When a push latch lets go, this lever has to drive the access door's pin about 13 mm toward the room, dry and in damp air; 100,000 are needed a year. From its pivot, a 4 mm shoulder 1.9 mm long on a flat plate, in mm into the wall and up, the latched 2.5 mm pin lies at (-2, -23) and can be pushed 4 mm further in, a tab 3 mm high gives a stop at height -3 from 6.5 to 8 in, and a cam turns round the pin from 2.4 mm off the plate. A tension spring comes from (18.4, -15), 9.4 mm off the plate, pulling 16 N when latched and 5 N at full reach, and the latched pin should feel about 9 N.

A flat bell crank fits under the cam: 1.5 mm galvanised DX51D, stamped, with one bend for the spring's eye. One arm is a finger 4 mm wide and 30 mm long, which stays behind the pin as it swings out.

The crank is 18 mm long and rises at 62 degrees when latched. The spring then passes 12.9 mm from the pivot, and the pin gets 16 × 12.9/23 = 9 N. As the lever swings forward that arm grows to about 16 mm, which makes up for part of the spring's fall to 5 N.

The eye has to stand up to meet the spring, but its pull there tips the lever and rubs it on the plate. I keep it 6.8 mm above the lever's underside, lower than the spring's other end.

A flat heel lands on the tab after 30 degrees, which gives the 13 mm. The hub is 9 mm across, round a 4.2 mm hole.

The model, in FreeCAD:

```python
"""Ejector lever. The crank lies along x. The finger bears on the pin; the heel lands on the plate's tab."""

import FreeCAD as App
import Part
from FreeCAD import Vector

T = 1.5
BEND_R = 1.5
ROUND = 1
PIN_D = 2.5
STOP_X = 9.25
PIVOT_HOLE, END_PLAY = 4.2, 0.4
LEVER_AT, LEVER_HUB, EJECT = (2, 23), 4.5, 30                       # ejector lever and its degrees forward
CRANK, CRANK_ANGLE, CRANK_WIDTH = 18, 62, 6                         # its arm for the spring
CRANK_Z = 7                                                         # that arm's eye; it is low, as the spring tips the lever onto the plate
FINGER, FINGER_WIDTH = 30, 4                                        # its arm for the pin
HOOK_HOLE = 1.6

knee, eye = CRANK - T / 2 - BEND_R, CRANK_Z - END_PLAY / 2
face, heel = PIN_D / 2 - LEVER_AT[0], STOP_X + T - LEVER_AT[0]
side = CRANK_WIDTH / 2
origin, up = Vector(0, 0, 0), Vector(0, 0, 1)

crank = Part.makeBox(knee, CRANK_WIDTH, T, Vector(0, -side, 0))
finger = Part.makeBox(FINGER_WIDTH, FINGER, T, Vector(face, -FINGER, 0))
finger.rotate(origin, up, -CRANK_ANGLE)
stop = Part.Face(Part.makePolygon([
    Vector(0, -side, 0),
    Vector(heel, -side, 0),
    Vector(heel, heel, 0),
    Vector(0, 0, 0),
    Vector(0, -side, 0),
])).extrude(Vector(0, 0, T))
stop.rotate(origin, up, EJECT - CRANK_ANGLE)
hub = Part.makeCylinder(LEVER_HUB, T)

blade = crank.multiFuse([finger, stop, hub]).removeSplitter()
# Every upright edge but the two at the knee
corners = [e for e in blade.Edges if e.BoundBox.ZLength > T / 2 and e.BoundBox.XMax < knee - ROUND]
blade = blade.makeFillet(ROUND, corners)
blade = blade.cut(Part.makeCylinder(PIVOT_HOLE / 2, T))

# A right-angle bend of the strip
bend = Part.Face(Part.makePolygon([
    Vector(knee, -side, 0),
    Vector(knee, side, 0),
    Vector(knee, side, T),
    Vector(knee, -side, T),
    Vector(knee, -side, 0),
])).revolve(Vector(knee, 0, T + BEND_R), Vector(0, -1, 0), 90)

x = CRANK - T / 2
foot_left, foot_right = Vector(x, -side, T + BEND_R), Vector(x, side, T + BEND_R)
left, top, right = Vector(x, -side, eye), Vector(x, 0, eye + side), Vector(x, side, eye)
outline = Part.Wire([
    Part.LineSegment(foot_left, left).toShape(),
    Part.Arc(left, top, right).toShape(),
    Part.LineSegment(right, foot_right).toShape(),
    Part.LineSegment(foot_right, foot_left).toShape(),
])
upright = Part.Face(outline).extrude(Vector(T, 0, 0))
upright = upright.cut(Part.makeCylinder(HOOK_HOLE / 2, T, Vector(x, 0, eye), Vector(1, 0, 0)))

result = blade.multiFuse([bend, upright]).removeSplitter()
Part.show(result)
```
